Design the push piece that carries a finger's press from the top of a sprayer's head down to a latching switch on the circuit board. All heights are from the board's upper face.

- The switch's body is 7.2 mm high. Its stem is 3 mm square, ends at 12 mm and travels 2.5 mm.
- A flexible cover closes the top. Its flat underside, 5 mm across, rests at 46.3 mm. Its bead hangs down to 41.2 mm and is 10.6 mm across inside.
- A round sleeve guides the piece between 36.5 and 42.7 mm. Its bore narrows upward from 15.1 to 14.9 mm.

Lamps on the board must be visible through the piece and the cover. The space is dry, but can be humid. We build 200,000 sprayers a year with one button each.

The lamps decide the material: clear polycarbonate, injection moulded.

The piece is a cross-shaped stem under a disc, with a smaller cross on top. Crossed blades keep a 36 mm long part stiff without a thick core. They taper by 0.6 degrees so that they leave the mould.

At the foot, the four blades end around a 2.92 mm square recess, 2 mm deep. They grip the 3 mm switch stem on its four faces. Fully pressed, the foot still clears the switch's body by 0.3 mm.

The disc is 14.6 mm across and 1.5 mm thick, and runs in the sleeve with 0.2 to 0.3 mm a side. At full travel it is still inside. A flat on its edge keeps the gate's mark off the sleeve. The upper cross is 4.8 mm wide at most, passes freely through the cover's bead and meets its underside at 46.3 mm.

CAD program (CadQuery, mm):

```python
"""Power button. Clear, so that the board's lamps shine through it.
Here z = 0 lies 4 mm below the board's upper face, so heights are 4 mm more than in the brief."""

import math
import cadquery as cq

DRAFT = 1
POCKET_Z = 43
BOARD_Z = 2.8
BOARD_T = 1.2
BUTTON_D = 14.6
BOOT_Z = 48.2
SWITCH_OUT = 12
SWITCH_STEM = 3
BOARD_TOP, BUTTON_FLANGE, BUTTON_FLAT = BOARD_Z + BOARD_T, POCKET_Z, BUTTON_D / 2 - 0.8


def tan(degrees):
    return math.tan(math.radians(degrees))


grip, flange = BOARD_TOP + SWITCH_OUT, BUTTON_FLANGE

button = (
    cq.Workplane("XZ")
    .polyline([
        (0, flange),
        (BUTTON_D / 2, flange),
        (BUTTON_D / 2 - 1.5 * tan(DRAFT), flange + 1.5),
        (0, flange + 1.5),
    ])
    .close()
    .revolve(360, (0, 0), (0, 1))
)

# flat that keeps the gate's vestige off the sleeve
flat = (
    cq.Workplane("XY", origin=((BUTTON_FLAT + BUTTON_D) / 2, 0, flange + 1.5))
    .rect(BUTTON_D - BUTTON_FLAT, BUTTON_D)
    .extrude(-1.5, taper=DRAFT)
)
button = button.cut(flat)

ribs = cq.Workplane("XY", origin=(0, 0, flange))
for angle in (0, 90):
    lower = ribs.rect(12, 1.9).extrude(grip - 2 - flange, taper=0.6, combine=False)
    upper = ribs.rect(4.8, 1.6).extrude(BOOT_Z + 2.1 - flange, taper=0.6, combine=False)
    for rib in (lower, upper):
        button = button.union(rib.rotate((0, 0, 0), (0, 0, 1), angle))

stem = (
    cq.Workplane("XY", origin=(0, 0, grip - 2))
    .rect(SWITCH_STEM - 0.08, SWITCH_STEM - 0.08)
    .extrude(2)
)
button = button.cut(stem)

result = button
```
